- Holds one end of the cross shaft that drives the fingers of a hand exoskeleton. Two per device, 40 a year.
- Datum: middle of the foot, on the deck.
- Shaft: a 4.7 mm journal, 5.6 long, 29 mm above the deck. It turns through 135°, slowly. A shoulder stands inside the post and a screw head caps the journal outside.
- Deck: a pocket 20.3 wide and 2 deep, open outward. Two thread-forming screws 2.5 mm thick come up through it, 4.3 mm either side of the middle, and reach 15 mm above the deck.
- Load: up to 150 N at the journal, along the hand, when one finger is blocked at stall.
- Indoors, dry.

The load lies in the plane of the post, so I make a flat PLA plate and print it lying down and solid: it then bends along its layers, not across them.

The journal is 5.6 long, so a thickness of 5 leaves 0.6 mm between shoulder and screw head. The bore is reamed to 4.8 for a running fit, with 4.6 mm of material beside and above it.

The stem is 14 wide. It spreads to 20 at the pocket, starting 10 mm up, where the moment is 150 × 19 = 2,850 N mm. With the two screw holes taken off, that gives about 20 MPa, against some 45 for PLA. The wide foot also gives the screws a longer lever: the farther one pulls with about 260 N.

The pilots are 2 mm and 16.5 deep, so the screws don't bottom.

The model, in CadQuery:

```python
"""Post. Flat in XY, its foot on the x axis; its inner face is on top."""

import cadquery as cq

DECK = 33  # the platform's top face over the floor
POST_WIDTH = 14
POST_THICK = 5
POST_HEIGHT = 36
POST_FOOT, POST_FLARE = 20, 10  # the foot spreads against the shaft's pull
POST_SEAT = 2
POST_SCREWS_X = (-4.3, 4.3)
POST_PILOT = 2
POST_PILOT_DEPTH = 16.5
SERVO_W = 20
CENTRES = 19
SERVO_Z = DECK + SERVO_W / 2
SHAFT_Z = SERVO_Z + CENTRES
JOURNAL_BORE = 4.8
PIVOT_LEAD_IN = 0.3
POST_BORE = SHAFT_Z - DECK  # over the post's foot

side = [(POST_FOOT / 2, 0), (POST_FOOT / 2, POST_SEAT), (POST_WIDTH / 2, POST_FLARE), (POST_WIDTH / 2, POST_HEIGHT)]
post = (
    cq.Workplane("XY")
    .polyline(side + [(-x, y) for x, y in reversed(side)])
    .close()
    .extrude(POST_THICK / 2, both=True)
    .faces("<Y or >Y")
    .edges()
    .chamfer(0.3)
    .copyWorkplane(cq.Workplane("XY", origin=(0, 0, POST_THICK / 2)))
    .pushPoints([(0, POST_BORE)])
    .cskHole(JOURNAL_BORE, JOURNAL_BORE + 2 * PIVOT_LEAD_IN, 90)
    .copyWorkplane(cq.Workplane("XZ"))
    .pushPoints([(x, 0) for x in POST_SCREWS_X])
    .hole(POST_PILOT, POST_PILOT_DEPTH)
)

result = post
```
